For the shoe of a walking exoskeleton, size EU 44, we need the closed toe box. With y measured rearward from the ankle and z up from the underside of the shoe's steel plate, the sole lies at z = −3 mm, is 112 mm wide and ends at y = −222; the insole is 96 mm wide and ends at −212. The side panels begin at y = −145, where the shoe is 108 mm wide and 58.5 high with 32 mm upper corners and a top that falls 17 degrees towards the toe; the tongue is sewn under this edge, the closing strap pulls on the side panels only, and 120 shoes are made a year. Under the steel plate the side panels are one 3 mm layer, whose tail, 62 mm wide, runs forward on the sole to y = −197.

The toe box curves in two directions, which a folded blank can't do without seams over the toes. So 3 mm fabric is stretched over a last, wiped in underneath and trimmed.

Outside it is 108 mm wide and reaches y = −220, which leaves a 2 mm welt of sole all round. Inside it is 102 mm wide and clears the insole's tip by 5 mm. The top continues the side panels' 17 degree slope and 32 mm corners, so the two meet flush at y = −145.

Below, the fabric turns in and lies flat between z = −3 and 0. This margin reaches 22 mm in from the outside and is the cementing face to the sole. No strap pulls here, so cement is enough. The middle stays open for the side panels' tail, with 1 mm to spare round it, so there is no double layer under the foot. At the rear the box is trimmed square for the seam to the panels and the tongue.

The model, in CadQuery:

```python
"""Vamp. The toe box. Its lasting margin is turned in, and cemented flat on the sole."""

import math
import cadquery as cq

SOLE_TOP = 24
SHOE_HALF = 54
SHOE_TOE = -220
VAMP_REAR, VAMP_SLOPE, VAMP_ROUND, VAMP_T = -145, 17, 32, 3
THROAT_Y = -42
THROAT_HIGH = 90
MARGIN = 22  # lasting margin


def sin(degrees):
    return math.sin(math.radians(degrees))


def cos(degrees):
    return math.cos(math.radians(degrees))


INSTEP = cq.Plane((0, THROAT_Y, THROAT_HIGH), (1, 0, 0), (0, -sin(VAMP_SLOPE), cos(VAMP_SLOPE)))


def shoe_last(inset, bottom=-VAMP_T):
    """The forefoot, inset from the shoe's outside; it runs on to the throat."""
    half = SHOE_HALF - inset
    toe = SHOE_TOE + inset
    above = cq.Workplane(INSTEP).workplane(offset=-inset).rect(400, 800).extrude(200)
    return (
        cq.Workplane("XY", origin=(0, toe, bottom + inset))
        .box(2 * half, THROAT_Y - toe, 2 * THROAT_HIGH, centered=(True, False, False))
        .edges("|Z").edges("<Y").fillet(half - 6)
        .cut(above)
        .faces(">Z").edges("not >Y").fillet(VAMP_ROUND - inset)
        .faces("<Z").edges("not >Y").fillet(2 * VAMP_T - inset)
    )


def vamp_last():
    """The inside of the toe box, on a neck at which the lasting margin ends."""
    half = SHOE_HALF - MARGIN
    toe, rear = SHOE_TOE + MARGIN, THROAT_Y - MARGIN
    neck = (
        cq.Workplane("XY", origin=(0, toe, -SOLE_TOP))
        .box(2 * half, rear - toe, SOLE_TOP, centered=(True, False, False))
        .edges("|Z").fillet(half - 6)
    )
    neck_top = cq.selectors.BoxSelector(
        (-half - 1, toe - 1, -1), (half + 1, rear + 1, 1), boundingbox=True
    )
    return shoe_last(VAMP_T).union(neck).edges(neck_top).fillet(VAMP_T + 1)


toe_end = (
    cq.Workplane("XZ", origin=(0, VAMP_REAR, 0))
    .rect(4 * SHOE_HALF, 4 * THROAT_HIGH)
    .extrude(100)
)

result = shoe_last(0).intersect(toe_end).cut(vamp_last())
```
